The flight electronics of a spreading drone sit behind its batteries, on a floor that also closes their rain cover from below. Millimetres from the aircraft's middle, x to the right, y to the rear:
- The floor lies on the flat tops of two frame castings. Arm bolts M5 pass through at (±157, 157) and (±188, 188), and an M4 screw at (±148, 200).
- The rain cover's rim spans x ±126 and y 131 to 323. Eight M4 screws hold it from above, at (±120, 140), (±120, 236), (±120, 314), (0, 137) and (0, 317). It comes off for service.
- A circuit board stands 8 mm above the castings' tops, on M3 screws at (±52, 206) and (±52, 246).
- Leads come up through a grommet in a 40 mm hole at (0, 176).
- Modules of 0.37 kg in all are taped on top; two are converters that give off heat.
- Landings reach 3 g. Rain gets underneath.
- 120 a year.

Everything lies in one plane, so a flat plate does it: 2 mm 5052-H32, laser-cut with all its holes and anodised. The modules weigh 11 N at 3 g, which is little for the plate, and aluminium spreads the converters' heat.

An ear on each side reaches out over the casting and takes its three screws. Elsewhere the plate follows the cover's rim and stands 1 to 2 mm beyond its sides, so the seal lies on metal all round.

The cover's M4 screws would find fewer than three threads in 2 mm. Their holes are therefore 5.4 mm, for nuts pressed in from below. The board's four holes are 4.2 mm, for pressed standoffs. Arm bolts get 5.5 mm and the M4 screws at the ears 4.5 mm.

The outer rim is chamfered 0.3 mm on both faces, since hands and leads pass it.

The model, in FreeCAD:

```python
"""Avionics deck."""

import math
import FreeCAD as App
import Part
from FreeCAD import Vector

SIDES = (1, -1)
CORNERS = [(1, 1), (-1, 1), (-1, -1), (1, -1)]
CLEAR = {2.9: 3.2, 3: 3.4, 3.5: 3.9, 4: 4.5, 5: 5.5, 6: 6.6}
CLINCH_HOLE = 5.4
STANDOFF_HOLE = 4.2


def polar(radius, degrees):
    return radius * math.cos(math.radians(degrees)), radius * math.sin(math.radians(degrees))


def both_x(half):
    """An outline from its half at +x."""
    return [*half, *[(-p[0], *p[1:]) for p in reversed(half) if p[0]]]


SHEET_T = 2
GROMMET_HOLE = 40
NODE_BOLTS = (222, 266)
LEG_X = 148
LEG_Y = 200
DECK_EAR = [(165, 135, 4), (207, 177, 8), (160, 232, 8)]
DECK_HOLES = [(s * x, y, d) for s in SIDES for x, y, d in (*[(*polar(r, 45), CLEAR[5]) for r in NODE_BOLTS], (LEG_X, LEG_Y, CLEAR[4]))]
TAIL_HALF = 126
TAIL_FROM = 131
TAIL_TO = 323
TAIL_SCREWS = [*[(s * (TAIL_HALF - 6), y) for s in SIDES for y in (TAIL_FROM + 9, 236, TAIL_TO - 9)], (0, TAIL_FROM + 6), (0, TAIL_TO - 6)]
AVIONICS_DECK = both_x([(TAIL_HALF + 2, TAIL_FROM - 1), *DECK_EAR, (TAIL_HALF + 1, 250, 10), (TAIL_HALF + 1, TAIL_TO + 1, 3)])
EDGE_BREAK = 0.3  # on both faces of that deck's rim
DECK_GROMMET_Y = 176
HUB_BOARD_Y = 226
HUB_BOARD_HOLES = [(52 * a, 20 * b) for a, b in CORNERS]


def sketch(outline):
    """A closed outline of corners (x, y) or (x, y, radius)."""
    points = [Vector(corner[0], corner[1], 0) for corner in outline]
    corners = []
    for i, point in enumerate(points):
        radius = outline[i][2] if len(outline[i]) > 2 else 0
        if not radius:
            corners.append((point, point, point))
            continue
        back = (points[i - 1] - point).normalize()
        ahead = (points[(i + 1) % len(points)] - point).normalize()
        half_angle = back.getAngle(ahead) / 2
        setback = radius / math.tan(half_angle)
        middle = (back + ahead).normalize() * (radius / math.sin(half_angle) - radius)
        corners.append((point + back * setback, point + middle, point + ahead * setback))

    edges = []
    for i, (start, middle, end) in enumerate(corners):
        edges.append(Part.LineSegment(corners[i - 1][2], start).toShape())
        if len(outline[i]) > 2:
            edges.append(Part.Arc(start, middle, end).toShape())
    return Part.Face(Part.Wire(edges))


def bores(places, d, z0, z1):
    return [Part.makeCylinder(d / 2, z1 - z0, Vector(x, y, z0)) for x, y in places]


def avionics_blank():
    plate = sketch(AVIONICS_DECK).extrude(Vector(0, 0, SHEET_T))
    holes = []
    for x, y, d in DECK_HOLES:
        holes += bores([(x, y)], d, 0, SHEET_T)
    holes += bores(TAIL_SCREWS, CLINCH_HOLE, 0, SHEET_T)
    holes += bores([(x, HUB_BOARD_Y + y) for x, y in HUB_BOARD_HOLES], STANDOFF_HOLE, 0, SHEET_T)
    holes += bores([(0, DECK_GROMMET_Y)], GROMMET_HOLE, 0, SHEET_T)
    return plate.cut(holes)


deck = avionics_blank()
rim = [edge for face in deck.Faces if abs(face.normalAt(0, 0).z) > 0.99 for edge in face.OuterWire.Edges]

result = deck.makeChamfer(EDGE_BREAK, rim)
Part.show(result)
```
